A worm gearmotor drives a conveyor by a chain that runs downwards. The platform under it has to rise by up to 10 mm as the chain wears.

All positions are from the gearbox's centre, x towards the chain, y along the motor.

- Gearbox foot: 112 in x by 104 in y, with M8 threads from below at x ±40, y ±36.
- Four M12 threaded posts stand at x -85 and 43, y ±74. The platform is held on them at any height.
- The chain pulls with 2.46 kN at x 104, downwards and 18 degrees outwards in y, to either side, on a line that passes 49 from the gearbox's shaft. The shaft is 75 above the gearbox's foot. The gearmotor weighs 320 N, centred about 150 along y because its motor overhangs.
- A fixed sheet wall stands at x 77.
- The gearmotor must lift off upwards together with its platform.

Indoor use, 30 a year.

The chain pulls 61 beyond the nearer pair of posts, so the platform tries to tip: the near posts push up and the far pair pulls down with about 1.0 kN. The posts therefore need nuts above and below a flat plate, which also set the height.

I use S235 plate, 174 x 194 x 8, laser cut and powder coated. The highest bending is between a near post and the gearbox's edge, 22 away. About 2.6 kN there, on roughly 60 mm of width, gives some 90 MPa. The cast foot stiffens the rest.

The plate's edge is at x 66, which leaves 11 to the wall, and 23 beyond the posts for the M12 nuts. Four 13.5 holes pass the posts with enough play for raising each corner in turn. Four 9 mm holes take the gearbox screws from below. The corners are rounded to 8.

The model, in build123d:

```python
"""Motor bed. 0 is the middle of its underside, and the gearbox's centre stands over x 21.

GEARBOX_X and BED_X are places on the whole machine; only the 21 between them counts here.
"""

from build123d import *

CLEAR = {4: 4.5, 5: 5.5, 6: 6.6, 8: 9, 10: 11, 12: 13.5, 14: 15.5}  # ISO 273 clearance holes


def grid(a, b, about=(0, 0)):
    """The four corners of a rectangle, a and b to each side of a point."""
    return [(about[0] + i * a, about[1] + j * b) for i in (-1, 1) for j in (-1, 1)]


GEARBOX_X = -900
GEARBOX_SCREWS = grid(40, 36)
BED_X = -921
BED_W = 174
BED_L = 194
BED_T = 8
JACKS = grid(64, 74)


def holes(plane, spots, d, reach=25):
    """Holes that reach so far to both sides of a plane. A hole at a thread's own diameter is tapped."""
    with Locations(plane), Locations(*spots):
        Cylinder(d / 2, 2 * reach, mode=Mode.SUBTRACT)


def slab(plane, width, height, t, radius, about=(0, 0), mode=Mode.ADD):
    """A rectangle with round corners, t thick from the plane."""
    with BuildSketch(plane) as outline, Locations(about):
        RectangleRounded(width, height, radius)
    extrude(outline.sketch, amount=t, mode=mode)


with BuildPart() as bed:
    slab(Plane.XY, BED_W, BED_L, BED_T, 8)
    holes(Plane.XY, JACKS, CLEAR[12])
    holes(Plane.XY, [(GEARBOX_X - BED_X + x, y) for x, y in GEARBOX_SCREWS], CLEAR[8])

result = bed.part
```
